Three frames a year are wanted to join a drone's removable fan pod to its fixed structure. All positions are from the fan axis, with 270° in front. The 73 mm fan housing rises through the frame, with ears and posts at 0° and 180° that reach 44.5 mm out and are 10 mm thick with their screw heads; seen from above, the middle of that thickness lies 2 mm anticlockwise of the radial line. Its motor leads, 2.6 mm thick, pass at 90°. The pod hangs underneath on four 2.5 mm screws at 45.5 mm radius, at 60°, 120°, 240° and 300°. Upright 3 mm ribs at 45° and 135° have notches 3.2 mm high, from 53 to 57 mm radius. In front, a mast fitting has a slot 12.3 × 3.2 mm that ends at 56 mm. A landing pushes the frame up with 72 N. It sees damp and dry air.

Every interface lies in one plane, so a flat plate does the whole job. I laser-cut it from 3 mm plywood, which fits the 3.2 mm slots with room for glue, and paint it except where it is glued.

The bore is 74.3 mm. That leaves 0.65 mm all round the housing, because plywood swells. The ring itself is 90 mm across. At the fan's ears it widens into pads that keep about 6 mm of wood round each 12 mm opening, and 9 mm lugs surround the screw holes.

Two ears reach out to 61 mm. Their slots, open outward, cross the ribs' notches, so the ribs slide in from outside. A 12 mm tab enters the mast fitting. A 5.2 mm gap at the back lets the motor leads rise with the fan. It opens the ring, which the glued ribs and the screwed pod hold in shape.

CAD program (build123d, mm):

```python
"""Lower ring. The fan rises through it with its ears and leads, and the fan pod is screwed under it."""

from math import cos, radians, sin
from build123d import *

PLY = 3
SLOT = 3.2  # takes a 3 mm rib, with glue
FAN_BORE = 70
DUCT_WALL = 1.5
FAN_EAR_ANGLES = (0, 180)
FAN_EAR_R = 44.5
FAN_EAR_T = 2
LEAD_STATOR_ANGLE = 90
LEAD_WAY = 3.2
BORE_R = FAN_BORE / 2
DUCT_R = BORE_R + DUCT_WALL
LOWER_RING_D = 90
FAN_SCREW_R, FAN_SCREW_ANGLES, FAN_LUG_D = 45.5, (60, 120, 240, 300), 9  # far enough out for a driver to pass the fan's inlet from above
FAN_SCREW_HOLE = 3
POST_T = 6
RING_PLAY = 1.3  # on the diameter: plywood shrinks and swells
RIB_ANGLES = (45, 135)
RIB_NOTCH_R = 57
EAR_R = 61
EAR_W = 11
RING_TAB_W, RING_TAB_R = 12, 56


def polar(radius, angle, z=0):
    return Vector(radius * cos(radians(angle)), radius * sin(radians(angle)), z)


def outline(points, origin=(0, 0)):
    """A polygon, drawn about origin."""
    with BuildSketch() as sketch:
        with BuildLine():
            Polyline(*[(x - origin[0], y - origin[1]) for x, y in points], close=True)
        make_face()
    return Sketch([face if face.normal_at().Z > 0 else -face for face in sketch.faces()])


def fan_screws():
    return Locations(*[polar(FAN_SCREW_R, angle) for angle in FAN_SCREW_ANGLES])


def ears(angles):
    """Forked ears that lap the ribs' notches."""
    with BuildSketch() as sketch:
        for angle in angles:
            with Locations(Rot(0, 0, angle) * Pos((EAR_R + DUCT_R + 2) / 2, 0)):
                RectangleRounded(EAR_R - DUCT_R - 2, EAR_W, 1)
    return sketch.sketch


def ear_slots(angles):
    slot = outline([(RIB_NOTCH_R, -SLOT / 2), (EAR_R - 0.6, -SLOT / 2), (EAR_R + 1, -SLOT / 2 - 1.6), (EAR_R + 1, SLOT / 2 + 1.6), (EAR_R - 0.6, SLOT / 2), (RIB_NOTCH_R, SLOT / 2)])
    return [Rot(0, 0, angle) * slot for angle in angles]


def fan_ears():
    """The middle of each of the fan's ears with its post and screw heads, X outward."""
    return Locations(*[Rot(0, 0, angle) * Pos(0, POST_T / 3) for angle in FAN_EAR_ANGLES])


notch = FAN_EAR_T + POST_T + 4
with BuildPart() as ring:
    with BuildSketch():
        Circle(LOWER_RING_D / 2)
        add(ears(RIB_ANGLES))
        with Locations((0, -RING_TAB_R + 8)):
            RectangleRounded(RING_TAB_W, 16, 1)
        with fan_screws():
            Circle(FAN_LUG_D / 2)
            Circle(FAN_SCREW_HOLE / 2, mode=Mode.SUBTRACT)
        with fan_ears():
            RectangleRounded(FAN_EAR_R + 6.5, notch + 12, 5, align=(Align.MIN, Align.CENTER))
            RectangleRounded(FAN_EAR_R + 0.8, notch, 1, align=(Align.MIN, Align.CENTER), mode=Mode.SUBTRACT)
        Circle(DUCT_R + RING_PLAY / 2, mode=Mode.SUBTRACT)
        add(ear_slots(RIB_ANGLES), mode=Mode.SUBTRACT)
        with Locations(Rot(0, 0, LEAD_STATOR_ANGLE)):
            Rectangle(LOWER_RING_D, LEAD_WAY + 2, align=(Align.MIN, Align.CENTER), mode=Mode.SUBTRACT)
    extrude(amount=PLY)

result = ring.part
```
